This part is the base of a worm drive and holds motor, worm bearing and output shaft in line. The datum is its underside on the output axis, z up. A flanged bush, 12 mm across with 6 mm of body below a 16 x 2 flange, seats at z = 1.5. The worm's axis runs along y at x = -34.2, z = 8; the motor's face is at y = -26.5, with a 10 mm boss and two M2.5 holes 16 mm apart. A 10 x 4 mm ball bearing is centred at y = 18.5 and takes 70 N of thrust both ways. The wheel is 62 mm across. The lid has 2.2 mm screws at (14.4, 30.8), (27.9, -19.5), (-42.6, 4) and 2 mm dowels at (30, 16), (-44, -10). Three 6 mm posts for 2.9 mm screws end at z = 1, on a 38 mm radius at 5°, 112° and 247°. A floor lies 7.2 mm below; on the output axis it has a 42 mm opening for the suction air, which flows out under the plate, and for the output's hub, whose thrust washer, 16 mm across, turns with its top at z = -4.9. Greased; 100,000 a year.

Everything here is about keeping motor, bearing and shaft in place under 70 N. Glass-filled nylon, PA6-GF30, is stiff, stands grease and can be moulded with the seats in one piece; the bush's seat and dowel holes are then reamed.

The base is a 1.5 mm plate. Ribs 4 mm deep run under it from the bush to the three ears and beneath the worm, so they use the free room below. The motor bolts to an upright wall 2.5 mm thick, square on its outer face. A slide in the mould forms its three holes.

The bearing drops from above into a slot 10.05 mm wide. A 1.5 mm shoulder on each side takes the thrust both ways, with 0.05 mm of play at each face. The bush's seat is 11.93 mm for a 0.07 mm press fit, and the dowel holes are 1.98 mm. The ears are 3 mm thick, and 1 mm sockets in them drop over the posts and centre the case. A low lip inside the lid's wall keeps grease in round the wheel; round the worm there is no lip, and only the lid's edge on the plate holds the grease.

CAD program (FreeCAD, mm):

```python
"""Gear case. The plate's underside, z = 0 in the brief, is at z = 25 here."""

import math
import FreeCAD as App
import Part
from FreeCAD import Vector

DRAFT, PIN_DRAFT = 1, 0.5
THIN = 1.5
RIB = 1.2
PLAY = 0.15  # between mouldings, a side
BIG_CLEAR = 3.2
BIG_BOSS = 6
SMALL_CLEAR = 2.5
SMALL_BOSS = 4.6
WORM_X = -34.2
WORM_Z = 33
MOTOR_Y = -26.5
MOTOR_BOSS = 10
MOTOR_SCREW = 2.5
MOTOR_SCREW_X = 8
CASE_Z, CASE_R, MOTOR_WALL, MOTOR_WALL_TOP = 25, 33.1, 2.5, 40
CASE_BOX, CASE_NARROW = (-47, -21, 24.3), 4  # round the worm: from x, to x, to y; it narrows toward the bearing
PEDESTAL_W = 13
CASE_RIB_H = 4
CASE_RIB_PITCH = 10
BEARING_D = 10
BEARING_W = 4
BEARING_Y = 18.5
BEARING_PLAY, BEARING_SHOULDER = 0.05, 7.6
MOUNT_R, MOUNT_ANGLES, MOUNT_EAR, MOUNT_T = 38, (5, 112, 247), 8, 3
LID_SCREWS, LID_DOWELS = [(14.4, 30.8), (27.9, -19.5), (-42.6, 4)], [(30, 16), (-44, -10)]
DOWEL_D, DOWEL_L, DOWEL_FIT = 2, 8, 0.02  # ISO 2338; this much tight in the case and free in the lid
LOWER_BUSH = (8, 12, 8, 16)
BUSH_FLANGE = 2
BUSH_PRESS = 0.07
GEAR_HUB_FROM = CASE_Z + THIN + BUSH_FLANGE - WORM_Z  # underside of the wheel's hub, from the worm's axis; it runs on the bush's flange
LOWER_BUSH_Z = WORM_Z + GEAR_HUB_FROM - LOWER_BUSH[2]
X, Y, Z = Vector(1, 0, 0), Vector(0, 1, 0), Vector(0, 0, 1)


def tan(angle):
    return math.tan(math.radians(angle))


def polar(radius, angle):
    return radius * math.cos(math.radians(angle)), radius * math.sin(math.radians(angle))


MOUNT_SPOTS = [polar(MOUNT_R, a) for a in MOUNT_ANGLES]


def post(d, root, tip, draft=DRAFT):
    """A round boss or core pin, d across at its tip."""
    height = abs(tip - root)
    return Part.makeCone(d / 2 + height * tan(draft), d / 2, height, Vector(0, 0, root), Vector(0, 0, tip - root))


def slab(length, width, root, tip, draft=DRAFT):
    """A rectangle at height root, narrowing toward height tip."""
    height = abs(tip - root)
    x, y = length / 2, width / 2
    x2, y2 = x - height * tan(draft), y - height * tan(draft)
    wedge = Part.makeWedge(-x, 0, -y, -y2, -x2, x, height, y, y2, x2)  # narrows along +y
    wedge.rotate(Vector(), X, 90 if tip > root else -90)
    wedge.translate(Vector(0, 0, root))
    return wedge


def case_plate():
    x0, x1, y1 = CASE_BOX
    corners = [(x0, MOTOR_Y), (x1, MOTOR_Y), (x1, y1), (x0 + CASE_NARROW, y1), (x0, MOTOR_Y)]
    outline = Part.makePolygon([Vector(x, y, CASE_Z) for x, y in corners])
    box = Part.Face(outline).extrude(Vector(0, 0, THIN))
    corner = Vector(x0 + CASE_NARROW, y1, CASE_Z + THIN / 2)
    box = box.makeFillet(3, [e for e in box.Edges if (e.CenterOfMass - corner).Length < 0.001])
    return [Part.makeCylinder(CASE_R, THIN, Vector(0, 0, CASE_Z)), box]


(x0, x1, y1), top = CASE_BOX, CASE_Z + THIN
solids = case_plate()
holes = []

for x, y in LID_SCREWS + LID_DOWELS:
    solids.append(Part.makeCylinder(SMALL_BOSS / 2 + 0.5, THIN, Vector(x, y, CASE_Z)))
for angle in MOUNT_ANGLES:
    ear = Part.makeBox(MOUNT_EAR, MOUNT_EAR, THIN, Vector(MOUNT_R - MOUNT_EAR, -MOUNT_EAR / 2, CASE_Z))
    ear.rotate(Vector(), Z, angle)
    solids.append(ear)

# lip that keeps the grease in
lip = Part.makeCylinder(CASE_R - THIN - PLAY, RIB, Vector(0, 0, top))
solids.append(lip.cut(Part.makeCylinder(CASE_R - THIN - PLAY - RIB, RIB, Vector(0, 0, top))))

for x, y in MOUNT_SPOTS:
    spot = Vector(x, y, CASE_Z)
    solids.append(Part.makeCylinder(MOUNT_EAR / 2 + 0.3, MOUNT_T, spot))
    holes.append(Part.makeCylinder(BIG_BOSS / 2 + PLAY, 1, spot))
    holes.append(Part.makeCylinder(BIG_CLEAR / 2, MOUNT_T, spot))
for x, y in LID_SCREWS:
    holes.append(Part.makeCylinder(SMALL_CLEAR / 2, THIN, Vector(x, y, CASE_Z)))
for x, y in LID_DOWELS:
    boss = post(SMALL_BOSS, CASE_Z, top - DOWEL_L / 2)
    boss.translate(Vector(x, y, 0))
    solids.append(boss)
    holes.append(Part.makeCylinder((DOWEL_D - DOWEL_FIT) / 2, top, Vector(x, y, 0)))
solids.append(post(LOWER_BUSH[3], CASE_Z, LOWER_BUSH_Z))

reach = MOUNT_R - BIG_BOSS / 2 - 0.6
for angle in MOUNT_ANGLES:  # ribs from the bush to the ears
    rib = slab(reach, THIN, CASE_Z, CASE_Z - CASE_RIB_H)
    rib.translate(Vector(reach / 2, 0, 0))
    rib.rotate(Vector(), Z, angle)
    solids.append(rib)
for side in (-1, 1):  # ribs under the worm
    rib = slab(THIN, y1 - MOTOR_Y - 2, CASE_Z, CASE_Z - CASE_RIB_H)
    rib.translate(Vector(WORM_X + side * CASE_RIB_PITCH / 2, (MOTOR_Y + y1) / 2, 0))
    solids.append(rib)
holes.append(Part.makeCylinder((LOWER_BUSH[1] - BUSH_PRESS) / 2, LOWER_BUSH[2], Vector(0, 0, LOWER_BUSH_Z)))

# the motor's wall, square on its outer face
wall = slab(x1 - x0, 2 * MOTOR_WALL, top, MOTOR_WALL_TOP, PIN_DRAFT)
wall = wall.common(Part.makeBox(2 * (x1 - x0), 2 * MOTOR_WALL, 2 * MOTOR_WALL_TOP, Vector(x0 - x1, 0, 0)))
wall.translate(Vector((x0 + x1) / 2, MOTOR_Y, 0))
solids.append(wall)

# the bearing's pocket takes the worm's thrust both ways
pedestal = slab(PEDESTAL_W, BEARING_W + 2 * (BEARING_PLAY + THIN), top, WORM_Z + BEARING_D / 2, PIN_DRAFT)
pedestal.translate(Vector(WORM_X, BEARING_Y, 0))
solids.append(pedestal)
for width, length in ((BEARING_D + BEARING_PLAY, BEARING_W + 2 * BEARING_PLAY), (BEARING_SHOULDER, 2 * BEARING_W)):
    y = BEARING_Y - length / 2
    left, right = Vector(WORM_X - width / 2, y, WORM_Z), Vector(WORM_X + width / 2, y, WORM_Z)
    up = Vector(0, 0, BEARING_D)
    bottom = Part.Arc(left, Vector(WORM_X, y, WORM_Z - width / 2), right).toShape()
    sides = Part.makePolygon([right, right + up, left + up, left])
    holes.append(Part.Face(Part.Wire([bottom] + sides.Edges)).extrude(Vector(0, length, 0)))

# face of a 395 motor
holes.append(Part.makeCylinder(MOTOR_BOSS / 2 + 0.05, MOTOR_WALL, Vector(WORM_X, MOTOR_Y, WORM_Z), Y))
for side in (-1, 1):
    holes.append(Part.makeCylinder(MOTOR_SCREW / 2 + 0.15, MOTOR_WALL, Vector(WORM_X + side * MOTOR_SCREW_X, MOTOR_Y, WORM_Z), Y))

case = solids[0].multiFuse(solids[1:]).removeSplitter()
for hole in holes:
    case = case.cut(hole)

result = case.removeSplitter()
Part.show(result)
```
